- Holds the inner end of a trunnion sleeve inside the box of a tilting cradle.
- Datum: the tilt axis and the cradle's middle plane.
- The sleeve is 119.6 mm across here and ends 240 from the middle. The cradle's side plate also holds it, from 380 to 400.
- The trunnion bearing, at 613, brings about 120 kN across the axis at rated torque, in changing directions as the cradle tilts.
- The box is 370 high inside, from 300 below the axis to 70 above. A bulkhead stands 150 behind.
- The front wall leans; at the floor its inner face is 288 ahead.
- The sleeve goes in from outside, through the side plate. The front wall is fitted last, so the welder reaches in there.
- 24 needed a year.

Overhang makes this plate work harder than the bearing load suggests. The side plate acts as a pivot, so the web must hold 120 × (613 − 390) / 140 = 191 kN. On a 120 mm hole in 20 mm plate that is 80 MPa of bearing pressure, which suits S355.

The hole is 120, an easy fit on the sleeve before welding. Its top is only 10 below the box's roof, but the web is welded to the roof there, and the top plate takes over.

The plate is a plain rectangle, 420 × 370. It reaches from the bulkhead to 270 ahead of the axis and stops 18 short of the leaning front wall at the floor. So it needs no sloping edge, and one laser-cut shape serves both sides of the cradle. Roof, floor and bulkhead hold it on three edges.

The part in CadQuery (millimetres):

```python
"""Cradle web. The tilt axis is the z axis; x runs to the rear and y up to the roof.
The plate starts at z = 0, not at the cradle's middle plane: fitted, its inner face is 240 from there."""

import cadquery as cq

PLATE_T = 20
CRADLE_TOP = 90
CRADLE_BOTTOM = -320
BULKHEAD_Y = 150
BOX_FLOOR = CRADLE_BOTTOM + PLATE_T
BOX_ROOF = CRADLE_TOP - PLATE_T
WEB_FRONT = -270
SLEEVE_NECK = 120


plate = (
    cq.Workplane("XY", origin=(WEB_FRONT, BOX_FLOOR, 0))
    .box(BULKHEAD_Y - WEB_FRONT, BOX_ROOF - BOX_FLOOR, PLATE_T, centered=False)
    .faces(">Z")
    .workplane(origin=(0, 0, 0))
    .hole(SLEEVE_NECK)
)

result = plate
```
